The horn passes a servo's torque to the steering linkage. Heights are measured from the foot of the shaft's spline, in mm.

The spline is the standard one with 25 teeth, 5.9 over the tips and 5.4 at the root, and ends at 3.0. The shaft has a pilot hole down to −4.6 for a 2.6 × 8 screw, whose pan head is 4.9 across and 2.2 high. The housing below reaches up to −0.6. Nothing on the servo may stand higher than 8.

Linkage pins are 1.4 thick and should find a hole 7 to 9 from the axis in several directions, since cars differ. At stall the torque is 0.36 N·m. The horn has to go on by hand, sit without play and come off again for service. It sees dust and damp air.

Cars differ in where the rod arrives, so the horn is a full disc instead of a single arm: 21.6 mm across and 2 thick. Twelve holes of 1.5 stand in four straight rows of three, at 7.8 and 8.5 from the axis. At stall a pin pulls with 0.36 / 0.0078 = 46 N and presses with 46 / (1.4 × 2) = 16 MPa, and 1.5 mm of material remains outside the outermost holes.

Acetal suits the job: it is tough, slides on the pins and barely swells. Injection moulding forms the fine spline socket directly.

The socket is 0.02 mm tight a side, a push fit, with a cone at its mouth to find the teeth. The hub round it is 9 across, leaving about 1.5 outside the spline.

The screw seats at 4.0, 1 mm above the shaft's end, so tightening pulls the horn down on the shaft. Its tip reaches −4.0, short of the pilot's bottom. A raised ring surrounds the head, and the top ends at 6.1.

The model, in CadQuery:

```python
"""Horn."""

import math
import cadquery as cq

SPLINE_TEETH, SPLINE_D, SPLINE_ROOT, SPLINE_Z, SPLINE_L = 25, 5.9, 5.4, 38, 3
SPLINE_GRIP = 0.02  # a side: the horn is a push fit
HORN_D, HORN_T, HORN_TOP, HORN_HUB_D = 21.6, 2, 43.5, 9
HORN_RING_D, HORN_RING_H, HORN_RECESS_D, HORN_SEAT = 9, 0.6, 6.2, 42
HORN_HOLE_D, HORN_ROW, HORN_HOLE_PITCH = 1.5, 7.8, 3.4
HORN_SCREW_D = 2.6


def polar(r, degrees):
    return (r * math.cos(math.radians(degrees)), r * math.sin(math.radians(degrees)))


def turned(*profile):
    """A solid of revolution about z from (diameter, z) corners."""
    return cq.Workplane("XZ").polyline([(d / 2, z) for d, z in profile]).close().revolve(360, (0, 0), (0, 1))


def core_pin(d, mouth, end, lead_in):
    """A round hole along z, d across at its end, with a chamfer at its mouth."""
    way = math.copysign(1, end - mouth)
    return turned((0, mouth), (d + 2 * lead_in, mouth), (d, mouth + way * lead_in), (d, end), (0, end))


def spline(first, grip=0.0):
    """The serration of the output shaft in plan."""
    step = 360 / SPLINE_TEETH
    tooth = [(SPLINE_ROOT, -0.42), (SPLINE_D, -0.1), (SPLINE_D, 0.1), (SPLINE_ROOT, 0.42)]
    points = [polar(d / 2 - grip, first + (k + part) * step) for k in range(SPLINE_TEETH) for d, part in tooth]
    return cq.Workplane("XY").polyline(points).close()


def make_horn():
    under, top, seat = (z - SPLINE_Z for z in (HORN_TOP - HORN_T, HORN_TOP, HORN_SEAT))
    disc = turned((0, under), (HORN_D, under), (HORN_D - 0.08, top), (0, top)).edges(">Z").fillet(0.25)
    hub = turned((0, 0), (HORN_HUB_D - 0.6, 0), (HORN_HUB_D - 0.1, 0.25), (HORN_HUB_D, under - 0.4), (HORN_HUB_D + 0.8, under), (0, under))
    ring = (
        turned((0, top), (HORN_RING_D, top), (HORN_RING_D - 2 * HORN_RING_H, top + HORN_RING_H), (0, top + HORN_RING_H))
        .edges(">Z")
        .fillet(0.8)
    )
    horn = disc.union(hub).union(ring).cut(core_pin(HORN_RECESS_D, top + HORN_RING_H, seat, 0.15))

    # Four straight rows of three linkage holes
    face = cq.Workplane("XY", origin=(0, 0, top))
    horn = horn.cut(face.rarray(2 * HORN_ROW, HORN_HOLE_PITCH, 2, 3).circle(HORN_HOLE_D / 2).extrude(-HORN_T))
    horn = horn.cut(face.rarray(HORN_HOLE_PITCH, 2 * HORN_ROW, 3, 2).circle(HORN_HOLE_D / 2).extrude(-HORN_T))

    # Spline socket with a lead-in, and the screw's hole
    return (
        horn.cut(spline(0, SPLINE_GRIP).extrude(SPLINE_L))
        .cut(turned((0, 0), (SPLINE_D + 0.3, 0), (SPLINE_ROOT - 0.1, 0.4), (0, 0.4)))
        .cut(cq.Workplane("XY").circle(HORN_SCREW_D / 2 + 0.1).extrude(top))
    )


result = make_horn()
```
